A servo motor bolts to a slotted 3 mm plate and slides sideways to tension its belt. Its screws can be reached only from the motor's side, so their threads must wait behind the plate and move along.

From the motor's axis:

- Four M5 by 14 screws on a 70 mm circle, at 45° to the sides; they pass 9 mm of flange and plate first.
- The motor's 50 mm pilot ends level with the plate, and a pulley 31 mm across passes through the middle when the motor is fitted.
- Travel: 5 mm toward the belt's far pulley, 2 mm away.
- Two M3 screws, 11 mm above and below the axis, pull from the outer edge against 140 N of belt force. They also hold the part while the motor is off.
- The recess behind the plate is 5.4 mm deep, and reaches 35.4 mm inward and 32.6 mm outward.

Yearly need: 300.

All four threads and the tensioning pull belong in one piece, so that the motor moves square to its belt. A 60 mm square plate, 5 mm thick, does this. At the ends of travel it keeps about 0.4 mm inward and 0.6 mm outward to the recess.

The screws reach 14 − 9 = 5 mm into it, the whole thickness and one thread diameter. In S235 steel that holds; aluminium would want a deeper thread than the recess allows.

A 51 mm hole leaves pilot and pulley free, with 7 mm of metal between it and each M5 thread. The two M3 holes enter through the outer edge and break into this hole after about 7 mm, which is the length of their threads. Each carries 70 N. They leave 1 mm of plate on each side, which sets the least thickness as much as the M5 threads do.

The outline is laser-cut, then drilled, tapped and zinc-plated.

The part in OpenSCAD (millimetres):

```openscad
// Nut plate.

$fn = 192;

MOTOR_W = 60;
MOTOR_PILOT = 50;
MOTOR_CIRCLE = 70;
NUT_PLATE_T = 5;
MOTOR_BOLTS = [for (a = [-1, 1], b = [-1, 1]) [a, b] * MOTOR_CIRCLE / sqrt(8)];
JACK_RISES = [-11, 11];
eps = 0.01;

module nut_plate_outline() {
    difference() {
        offset(r = 4) square(MOTOR_W - 2 * 4, center = true);
        circle(r = MOTOR_PILOT / 2 + 0.5);
    }
}

difference() {
    linear_extrude(NUT_PLATE_T) nut_plate_outline();

    for (p = MOTOR_BOLTS)
        translate([p[0], p[1], -eps])
            cylinder(d = 5, h = NUT_PLATE_T + 2 * eps);

    for (rise = JACK_RISES)
        translate([0, rise, NUT_PLATE_T / 2])
            rotate([0, 90, 0])
                cylinder(d = 3, h = MOTOR_W / 2 + eps);
}
```
